Two of these connect the hoses of a bench liquid filler to its pump, one on the suction side and one on the delivery side, so 600 are needed a year.

Requirements:
- Pump end: G1/4 port to ISO 1179, tapped 13 mm deep, with a bonded sealing washer 1.5 mm thick. The channel inside the pump is 8 mm.
- Hose end: wire-reinforced PVC hose, 12 mm bore and 17 mm outside, held by a worm-drive clip with a 9 mm band.
- Flow: 2 L/min of oil; thick shampoo more slowly.
- Pressure: up to 3 bar, and some suction, without leaking or letting air in.
- Rinse water up to 60 °C.
- It is tightened with a spanner while the pump is on the machine. The flange of the bell housing that carries the pump is beside the port: its face is 13 mm from the port's axis, and it stands 17.5 mm proud of the port's face.

The hose tries to leave with 0.3 MPa × 113 mm² = 34 N at 3 bar. Three barbs of 13.3 mm on a 12.5 mm stem stretch the 12 mm hose and hold it, and the clip presses it down on the stem. The tip tapers to 11.5 mm, so the hose starts on by hand. The barbed end is 28 mm long, with ample room for the 9 mm band.

The bore is 8 mm right through, the same as the pump's channel, so thick liquid meets nothing narrower here. At the thread relief, 11 mm across, that still leaves a 1.5 mm wall.

The part is turned from 316 hexagon bar, stud first and barbs second, then passivated. The 19 mm hexagon presses on the washer and is 26 mm high, so that the spanner passes over the bell housing's flange. A hexagon 10 mm high would lie wholly beside the flange, with 13 - 9.5 = 3.5 mm for a jaw that needs about 10 mm, and from behind the jaw's tips would strike the flange after a short swing. The flange reaches 17.5 - 1.5 = 16 mm up the hexagon, which leaves 26 - 16 = 10 mm clear for the spanner. The 12 mm stud enters 10.5 mm and doesn't reach the end of the thread.

CAD program (CadQuery, mm):

```python
"""Hose tail."""

import math

import cadquery as cq

HOSE_BORE = 12
STEM_D = 12.5
BARB_D = 13.3
BARB_PITCH = 7
BARB_L = 28
CHANNEL_D = 8
PORT_D = 13.157
STUD_L = 12
HEX_AF = 19
HEX_H = 26  # the spanner grips the last 10 mm, clear of the bell housing's flange


def turned(*outline):
    """A solid of revolution about Z from (diameter, z) corners."""
    return (
        cq.Workplane("XZ")
        .polyline([(d / 2, z) for d, z in outline])
        .close()
        .revolve(360, (0, 0), (0, 1))
    )


def corner_cone(flats):
    """The cone that breaks a hexagon's corners: small diameter, large diameter, height."""
    return 0.95 * flats, 1.2 * flats, 0.07 * flats


def hexagon(flats, height):
    """A nut's body with chamfered corners."""
    face, wide, drop = corner_cone(flats)
    return (
        cq.Workplane("XY")
        .polygon(6, flats / math.cos(math.pi / 6))
        .extrude(height)
        .intersect(turned((0, 0), (face, 0), (wide, drop), (wide, height - drop), (face, height), (0, height)))
    )


def barbs(tip):
    """Outline of a hose stem with three barbs, toward its tip."""
    roots = [tip - i * BARB_PITCH for i in (3, 2, 1)]
    return [corner for z in roots for corner in ((STEM_D, z), (BARB_D, z + 0.8), (BARB_D, z + 1.3))] + [(HOSE_BORE - 0.5, tip)]


RELIEF_D, RELIEF_W = 11, 2  # thread relief
PORT_STUD = [(RELIEF_D, -STUD_L), (PORT_D, 1 - STUD_L), (PORT_D, -RELIEF_W), (RELIEF_D, -RELIEF_W), (RELIEF_D, 0)]

result = (
    hexagon(HEX_AF, HEX_H)
    .union(turned((0, -STUD_L), *PORT_STUD, (STEM_D, HEX_H), *barbs(HEX_H + BARB_L), (0, HEX_H + BARB_L)))
    .faces(">Z")
    .workplane(origin=(0, 0, 0))
    .hole(CHANNEL_D)
)
```
